A suction pad hangs from the middle of a 50 mm square steel tube with 5 mm walls by two fork plates, one on each side, whose inner faces are 51.5 mm apart before tightening; two M8 bolts cross the tube at mid-height, 16 mm to each side of its middle, and this part surrounds each bolt so that it can be tightened fully, to about 16 kN, without crushing the tube. The tube's cross holes will be drilled to suit the part, up to 20 mm. Together the two parts carry 3 kN from the plates into the tube, and 120 are needed a year.

The length decides whether this works. At 51 mm the sleeve is 0.5 mm shorter than the fork's gap, so the painted plates pass over its ends and the bolt then draws them in. It is also 1 mm longer than the tube is wide, so the plates stop on the sleeve and never squeeze the tube.

The bore is 9 mm, for an M8 bolt. The outside follows from the preload: at 14 mm the section is 90 mm², and 16 kN gives 177 MPa, below S235's yield. At 12 mm it would be 323 MPa, and the sleeve would shorten.

The load is light by comparison: 3 kN over four wall holes, each 14 × 5 mm, is 11 MPa. The part is sawn from steel tube and zinc-plated.

CAD program (FreeCAD, mm):

```python
"""Fork sleeve. Is clamped between the fork plates and pins them to the beam"""

import FreeCAD as App
import Part
from FreeCAD import Vector

CLEAR = {3: 3.4, 4: 4.5, 5: 5.5, 6: 6.6, 8: 9, 10: 10.3, 12: 13}
BEAM = 50
WINDOW = BEAM + 1.5
FORK_SLEEVE = 14
FORK_SLEEVE_L = WINDOW - 0.5  # the painted fork passes over its ends, and the bolts draw the plates in

outside = FORK_SLEEVE
inside = CLEAR[8]
length = FORK_SLEEVE_L

sleeve = Part.makeCylinder(outside / 2, length)
bore = Part.makeCylinder(inside / 2, length + 2, Vector(0, 0, -1))

result = sleeve.cut(bore)
Part.show(result)
```
